On top of a generator's crankcase, two sets of leads cross open space near the starter relay, and this part must hold them there by cable ties. It shares one of the relay's M5 bolts, whose flange is 11.8 mm across; measured from that bolt, the relay's round can, 28 mm in diameter, has its centre 23 mm to one side, the alternator's bundle, about 7.5 mm thick, runs in the can's direction, 68 mm out, and the starter's 10 mm² lead passes 42 mm out and 21 mm to the side away from the can, at right angles to the bundle. The load is the leads' own weight under engine vibration and 5 g knocks, outdoors, for 30,000 sets a year.

Both leads cross at about the height of the relay's foot, so a flat plate reaches them and no bend is needed. One stroke of a compound die pierces and blanks it from 1.52 mm steel DC01. It is tumbled, because a burr would cut into the ties and the insulation, and zinc-plated against rain.

- The arm is 12 mm wide: it just carries the bolt's 11.8 mm flange and leaves 23 − 14 − 6 = 3 mm to the relay's can.
- It runs 10 mm past the alternator's bundle. Two slots of 6 × 3 mm, 9 mm between centres, straddle the bundle, so that a tie draws it down onto the plate.
- A finger 10 mm wide branches off at 42 mm and reaches 30 mm to the side, under the starter's lead. A 4 mm hole in it takes that tie.
- Every outer corner is rounded by 4 mm.

The model, in CadQuery:

```python
"""Loom stay. Under one of the relay's bolts; the stator leads are tied to its arm and the starter lead to its finger"""

import cadquery as cq

GA16 = 1.52
CLEAR = {3: 3.4, 4: 4.5, 5: 5.5, 6: 6.6, 8: 9}
TIE_SLOT, TIE_SLOTS = (6, 3), 9  # a cable tie's two slots, and their centres
STAY_ARM = 68
STAY_FINGER = (-21, 42)

x, y = STAY_FINGER

outline = [
    (6, -6),
    (6, STAY_ARM + 10),
    (-6, STAY_ARM + 10),
    (-6, y + 5),
    (x - 9, y + 5),
    (x - 9, y - 5),
    (-6, y - 5),
    (-6, -6),
]

tie_slots = (
    cq.Workplane("XY", origin=(0, STAY_ARM, 0))
    .rarray(1, TIE_SLOTS, 1, 2)
    .rect(*TIE_SLOT)
    .extrude(GA16)
    .edges("|Z")
    .fillet(1)
)

result = (
    cq.Workplane("XY")
    .polyline(outline)
    .close()
    .extrude(GA16)
    # outer corners
    .edges("|Z and (<X or >X or <Y or >Y)")
    .fillet(4)
    # inner corners, where the finger leaves the arm
    .edges("|Z")
    .edges(cq.selectors.BoxSelector((-7, y - 6, -1), (-5, y + 6, GA16 + 1)))
    .fillet(3)
    .faces(">Z")
    .workplane(origin=(0, 0, 0))
    .hole(CLEAR[5])
    .pushPoints([(x - 4, y)])
    .hole(4)
    .cut(tie_slots)
)
```
